Handrails and a camera have to be fixed to the carbon fibre limbs of a space robot arm, and the limb's blanket has to be held off the tube. Ten of these supports are needed a year.

Angles are round the limb, with the camera's side at 0°.
- Tube: 200 mm outside, 4 mm wall, with one 8 mm hole at 180° for each support.
- Handrail posts at 90° and 270°: a foot 36 mm long and 62 wide, with two M6 screws at 11 mm along and 25 mm across from its middle, diagonally.
- Camera's shoe at 0°: 56 mm wide, two M6 screws 36 mm apart across the limb.
- Blanket: lies on a 252 mm circle.
- A 4 mm camera cable runs along the limb at 25°, 113 mm from the axis.
- Load: 980 N on a rail 106 mm above the post's foot, in any direction.

Screws in a 4 mm carbon wall would crush it, so a ring spreads the load. I mill it from 6061-T6 plate, 38 mm wide, just over the length of a post's foot.

It is bonded with 0.2 mm of epoxy all round. A rail pulled sideways twists it with 980 × (122 + 106) mm = 223 N m, which is under 0.1 MPa in the glue. An 8 mm dowel at 180° places and clocks the ring while the glue sets. If the bond failed, the dowel would bear 2.2 kN on the tube's wall, about 70 MPa.

The outside is 252 mm, for the blanket. Three flats lie 122 mm from the axis, where the circle gives a width of 63 mm, enough for the 62 mm foot. Four curved slots, 16 mm wide, take out weight between the flats, and one of them passes the cable. The metal stays solid behind the screws and at the dowel.

The model, in CadQuery:

```python
"""Limb band."""

from math import cos, radians, sin
import cadquery as cq

M6, M6_PITCH = 6, 1
PIN_PRESS = 0.02
TUBE_D = 200
TUBE_BOND = 0.2
BAND_D, BAND_W, BAND_FLAT, BAND_FLATS = 252, 38, 122, (90, 270, 0)  # two for handrails, and one at 0 degrees for the camera
POST_SCREWS = [(-11, -25), (11, 25)]
CAMERA_FEET = (240, 36)
SLOT_R, SLOT_W = (BAND_D + TUBE_D) / 4, 16


def polar(radius, angle):
    return radius * cos(radians(angle)), radius * sin(radians(angle))


def slot_end(angle, side):
    """The tip of a slot's round end."""
    y, z = polar(SLOT_R, angle)
    dy, dz = polar(SLOT_W / 2, angle + side * 90)
    return y + dy, z + dz


def drilled(seat, places, diameter, depth):
    """Holes that go down from each place."""
    return cq.Workplane(seat).pushPoints(places).circle(diameter / 2).extrude(-depth)


def tapped(body, seat, places, depth):
    """Blind threads, drilled three pitches deeper."""
    body = body.cut(drilled(seat, places, M6, depth))
    return body.cut(drilled(seat, places, M6 - M6_PITCH, depth + 3 * M6_PITCH))


BAND_SEATS = [cq.Plane((0, *polar(BAND_FLAT, angle)), (1, 0, 0), (0, *polar(1, angle))) for angle in BAND_FLATS]


def make_limb_band():
    """Bonded round the tube, where a pin places and clocks it; it carries the blanket, and on its flats the handrails and the camera."""
    profile = cq.Workplane("YZ", origin=(-BAND_W / 2, 0, 0)).circle(BAND_D / 2).circle(TUBE_D / 2 + TUBE_BOND)
    outer, inner = SLOT_R + SLOT_W / 2, SLOT_R - SLOT_W / 2
    for start, end in ((22, 66), (114, 172), (188, 246), (294, 338)):
        middle = (start + end) / 2
        profile = (
            profile.moveTo(*polar(outer, start))
            .threePointArc(polar(outer, middle), polar(outer, end))
            .threePointArc(slot_end(end, 1), polar(inner, end))
            .threePointArc(polar(inner, middle), polar(inner, start))
            .threePointArc(slot_end(start, -1), polar(outer, start))
            .close()
        )
    band = profile.extrude(BAND_W)
    for seat in BAND_SEATS:
        band = band.cut(cq.Workplane(seat).rect(2 * BAND_W, BAND_D / 2).extrude(BAND_W))
    for seat in BAND_SEATS[:2]:
        band = tapped(band, seat, POST_SCREWS, 14)
    band = tapped(band, BAND_SEATS[2], [(0, side * CAMERA_FEET[1] / 2) for side in (-1, 1)], 15)
    return band.cut(cq.Workplane("XZ").circle((8 - PIN_PRESS) / 2).extrude(BAND_D))


result = make_limb_band()
```
